For the left ear of a life-size young elephant that flaps, we need the soft cover on the side that faces forward. Measures are outward from the upright hinge axis, and down from the upper leg of the ear's frame.

- The frame is a flat loop of 14 mm tube reaching 425 mm out. Its lower leg starts 125 mm down and steps to 265 mm down between 140 and 250 mm out; its bends have an 80 mm radius.
- A rear cover meets this one on the loop's middle plane and is glued to it.
- The ear swings 30° in all. The head's side stands up to 60 mm outside the hinge axis, and curves inward toward the top.
- Appearance: about 0.75 m high and 0.5 m wide, with a thick upper edge, fanned folds and a lobe that hangs free.
- Light, soft to touch, coated against rain.
- 20 a year, with no hand sculpting.

Soft, light and full of folds means foam with a silicone hide. Without a sculptor the folds must come from a mould, so the piece is foamed in a shut one.

The flat back lies on the loop's middle plane and carries a half-round groove for the 14 mm tube. The rear cover closes the other half, and the glued faces lock the loop in. With that plane as the parting line, the mould needs no slide.

The ear reaches about 515 mm from the hinge and 758 mm from top to bottom. Its upper edge swells to about 70 mm forward of the back plane, while the blade stays near 10 to 24 mm. Wrinkles up to about 34 mm apart and 2.8 mm deep run over it. Three hollows between the folds cross the frame: about 185 mm out and 185 mm down, 405 mm out and 240 mm down, and 425 mm out and 130 mm down. At their full depth they would leave only about 3, 5 and 4 mm of foam over the steel tube, too little to feel soft. There they are raised by 5, 3 and 4 mm, so that about 7 mm covers it at the first and 8 mm at the others.

Only the upper half runs in to the head. There the edge starts 66 mm out, follows the head inward toward the top and is bevelled by 17°, so that the root clears the head as it swings. Below, a notch frees the lobe.

CAD program (CadQuery, mm):

```python
"""Left ear front. x runs outward from the hinge axis, and z up from the floor: the frame's upper leg lies at z = 1505.

It is drawn as the right ear's front and mirrored at the end, so that its back lies on y = 0 and its front faces -Y."""

import math
import cadquery as cq

LIMB_D = 14
KNUCKLE_D = 22
EAR_LOOP_ZS = (1380, 1505)
EAR_LOOP_L = 425
EAR_LOOP_STEP, EAR_LOOP_LOW, EAR_BEND_R = (140, 250), 1240, 80  # both legs leave through the ear's root; the lower one then steps down into the lobe
EAR_ROWS = [(20, 1610, 180, 1668, -14, 16, 0.6, 3.5), (36, 1560, 322, 1632, -14, 18, 0.6, 3.5), (46, 1500, 436, 1558, -15, 21, 0.6, 3.5),
            (52, 1460, 505, 1480, -14, 15, 0.6, 3.5), (54, 1440, 515, 1435, -15, 23, 0.6, 3.5), (56, 1410, 490, 1365, -14, 15, 0.6, 3.5),
            (58, 1385, 486, 1300, -15, 22, 0.6, 3.5), (58, 1360, 468, 1235, -14, 15, 0.6, 3.5), (58, 1335, 440, 1150, -15, 22, 0.6, 3.5),
            (58, 1310, 392, 1085, -14, 15, 0.6, 3.5), (58, 1280, 340, 1040, -15, 20, 0.6, 3.5), (57, 1250, 285, 1012, -14, 16, 0.6, 3.5),
            (54, 1205, 205, 968, -14, 19, 0.6, 3.5), (44, 1150, 110, 946, -10, 17, 0.6, 3.5), (38, 1080, 72, 958, -6, 9, 0.5, 3.0)]
EAR_ROLL_ROWS = [(-60, 1664, 24, 1480, -30, 68, 0.5, 2.2), (30, 1686, 88, 1550, -28, 70, 0.5, 2.2), (135, 1704, 160, 1592, -26, 72, 0.5, 2.2),
                 (235, 1698, 228, 1616, -24, 60, 0.5, 2.2), (340, 1654, 312, 1600, -20, 44, 0.5, 2.1), (424, 1588, 396, 1556, -18, 30, 0.5, 2.0),
                 (468, 1508, 454, 1500, -5, 7, 0.5, 2.0)]  # the thick upper edge
EAR_DISH = [(200, 1500, 190, 1200, 90, -4), (70, 1520, 80, 1120, 45, 8),
            (160, 1329, 215, 1312, 25, 5), (385, 1272, 425, 1260, 25, 3), (405, 1374, 445, 1370, 25, 4)]  # the last three raise hollows that cross the frame's tube
EAR_ROOT_ROWS = [(-20, 1610, 20, 1345, -23, 29, 0.5, 3.5), (104, 1636, 104, 1345, -23, 28, 0.5, 3.5), (175, 1625, 175, 1362, -8, 8, 0.5, 3.0)]
EAR_NOTCH = [(34, 1090), (68, 1200), (80, 1280), (100, 1334), (100, 1750)]
EAR_CLEARANCE = [(66, 1300), (66, 1440), (53, 1515), (40, 1562), (13, 1622), (-4, 1646), (-45, 1688), (-45, 1760)]
EAR_LAND, EAR_BEVEL = 6, 17
EAR_CREASES = (34, 2.8)
ROLL_CREASES = (36, 1.6)


def flowing(rows):
    """The length of a shape, and its row at any share of that length, on curves that never overshoot the given rows."""
    steps = [max(math.dist(a[:2], b[:2]), math.dist(a[2:4], b[2:4]), abs(a[5] - b[5])) for a, b in zip(rows, rows[1:])]
    rates = [[(v - u) / h for u, v in zip(a, b)] for a, b, h in zip(rows, rows[1:], steps)]
    slopes = [rates[0], *([2 * p * q / (p + q) if p * q > 0 else 0 for p, q in zip(a, b)] for a, b in zip(rates, rates[1:])), rates[-1]]
    marks = [sum(steps[:k]) for k in range(len(steps) + 1)]

    def row_at(share):
        k = min(sum(mark <= share * marks[-1] for mark in marks), len(steps)) - 1
        t, h = (share * marks[-1] - marks[k]) / steps[k], steps[k]
        return [(1 + 2 * t) * (1 - t) ** 2 * a + t * (1 - t) ** 2 * h * p + t * t * (3 - 2 * t) * b + t * t * (t - 1) * h * q
                for a, b, p, q in zip(rows[k], rows[k + 1], slopes[k], slopes[k + 1])]
    return marks[-1], row_at


def surface_point(row, angle, sunk=0, swells=(), flat=False):
    """A point of a row's outline; angle 0 is its first edge. It is sunk toward the row's middle, or on a flat shape into its side."""
    xa, za, xb, zb, y0, y1, widest, full = row
    c, s = math.cos(angle), math.sin(angle)
    reach = (abs(c) ** full + abs(s) ** full) ** (-1 / full)
    toward, dy = reach * c * (widest if c > 0 else 1 - widest), reach * abs(s) * (y1 if s > 0 else y0)
    dx, dz = (xa - xb) * toward, (za - zb) * toward
    x, z, rise, inward = xa + (xb - xa) * widest + dx, za + (zb - za) * widest + dz, 0, sunk / math.hypot(dx, dy, dz)
    for x0, z0, x1, z1, radius, height in swells:
        t = min(max(((x - x0) * (x1 - x0) + (z - z0) * (z1 - z0)) / ((x1 - x0) ** 2 + (z1 - z0) ** 2), 0), 1)
        rise += height * math.exp(-(math.dist((x, z), (x0 + t * (x1 - x0), z0 + t * (z1 - z0))) / radius) ** 2)
    if flat:
        rise, inward = rise - sunk, 0
    return cq.Vector(x - dx * inward, dy * (1 + rise / y1 - inward), z - dz * inward)


def outline(points, steps=4):
    """A smooth closed curve, as one edge for every few steps."""
    at = lambda k: points[k % len(points)]
    way = lambda k: ((at(k + 1) - at(k - 1)) * 8 - (at(k + 2) - at(k - 2))) * (1 / 12)
    return [cq.Edge.makeSpline([at(k + j) for j in range(steps + 1)], tangents=[way(k), way(k + steps)],
                               parameters=list(range(steps + 1)), scale=False)
            for k in range(0, len(points), steps)]


def banded(sections):
    """A loft with a straight band from each section to the next."""
    bands = [cq.Face.makeRuledSurface(p, q) for a, b in zip(sections, sections[1:]) for p, q in zip(a, b)]
    caps = [cq.Face.makeFromWires(cq.Wire.assembleEdges(edges)) for edges in (sections[0], sections[-1])]
    shell = cq.Shell.makeShell([caps[0], *bands, caps[1]])
    return cq.Workplane(obj=cq.Solid.makeSolid(shell))


def angles(count):
    return [2 * math.pi * (j + 1.5) / count for j in range(count)]


def creased(rows, creases, around=32, swells=(), flat=False):
    """The sections of a wrinkled shape through rows: bands between V-shaped creases that wander and fade as they run round it."""
    (length, row_at), (pitch, depth) = flowing(rows), creases
    count = max(round(length / pitch), 1)
    step, lip = 1 / count, min(2.2 * depth, 0.18 * pitch) / length

    def section(share, wander=lambda a: 0, sunk=lambda a: 0):
        return outline([surface_point(row_at(share + wander(a)), a, sunk(a), swells, flat) for a in angles(around)])

    sections = [section(0)]
    for i in range(count):
        share = (i + 0.5) * step
        n = share * length / pitch
        wander = lambda a: step * (0.2 * math.sin(2.3 * n) * math.cos(3 * a) + 0.09 * math.sin(1.1 * n + 1) * math.cos(7 * a))
        sunk = lambda a: depth * (0.6 + 0.25 * math.cos(1.7 * n) * math.cos(3 * a) + 0.3 * math.sin(2.9 * n) * math.cos(4 * a))
        sections += [section(share - lip, wander), section(share, wander, sunk), section(share + lip, wander)]
    return [*sections, section(1)]


def hide(*shape, **details):
    return banded(creased(*shape, **details))


def plain(row, around):
    return outline([surface_point(row, a) for a in angles(around)])


def ear_loop():
    """The room that the tube loop takes. Both its ends butt on the hinge's sleeve, 22 mm across."""
    low, high = EAR_LOOP_ZS
    points = [(KNUCKLE_D / 2, low), (EAR_LOOP_STEP[0], low), (EAR_LOOP_STEP[1], EAR_LOOP_LOW),
              (EAR_LOOP_L, EAR_LOOP_LOW), (EAR_LOOP_L, high), (KNUCKLE_D / 2, high)]
    path = cq.Wire.makePolygon([cq.Vector(x, 0, z) for x, z in points]).fillet(EAR_BEND_R)
    start = cq.Plane(origin=(KNUCKLE_D / 2, 0, low), xDir=(0, -1, 0), normal=(1, 0, 0))
    return cq.Workplane(start).circle(LIMB_D / 2).sweep(path)


FAR = 2500
LEFT = cq.Workplane("XY").box(2 * FAR, FAR, 2 * FAR, centered=(True, False, True))


def ear_root():
    """The thick upper edge and the root under it, as they run on into the head."""
    row_at = flowing(EAR_ROOT_ROWS)[1]
    return hide(EAR_ROLL_ROWS, ROLL_CREASES, around=20).union(banded([plain(row_at(k / 6), 48) for k in range(7)]))


def ear_swing():
    """The room that the head takes from the ear's root over the whole swing."""
    def section(y):
        shift = (abs(y) - EAR_LAND) * math.tan(math.radians(EAR_BEVEL))
        points = [(-EAR_LOOP_L, y, EAR_CLEARANCE[0][1]), *[(x + shift, y, z) for x, z in EAR_CLEARANCE], (-EAR_LOOP_L, y, EAR_CLEARANCE[-1][1])]
        return cq.Wire.makePolygon([cq.Vector(*p) for p in points], close=True)
    return cq.Workplane(obj=cq.Solid.makeLoft([section(y) for y in (-100, -EAR_LAND, EAR_LAND, 100)], True))


def ear():
    blade = hide(EAR_ROWS, EAR_CREASES, around=32, swells=EAR_DISH, flat=True)
    notch = (
        cq.Workplane("XZ")
        .polyline([(0, EAR_NOTCH[0][1]), *EAR_NOTCH, (0, EAR_NOTCH[-1][1])])
        .close()
        .extrude(100, both=True)
    )
    return blade.cut(notch).union(ear_root().cut(ear_swing()))


right_ear_front = ear().intersect(LEFT).cut(ear_loop())

result = right_ear_front.mirror("XZ")
```
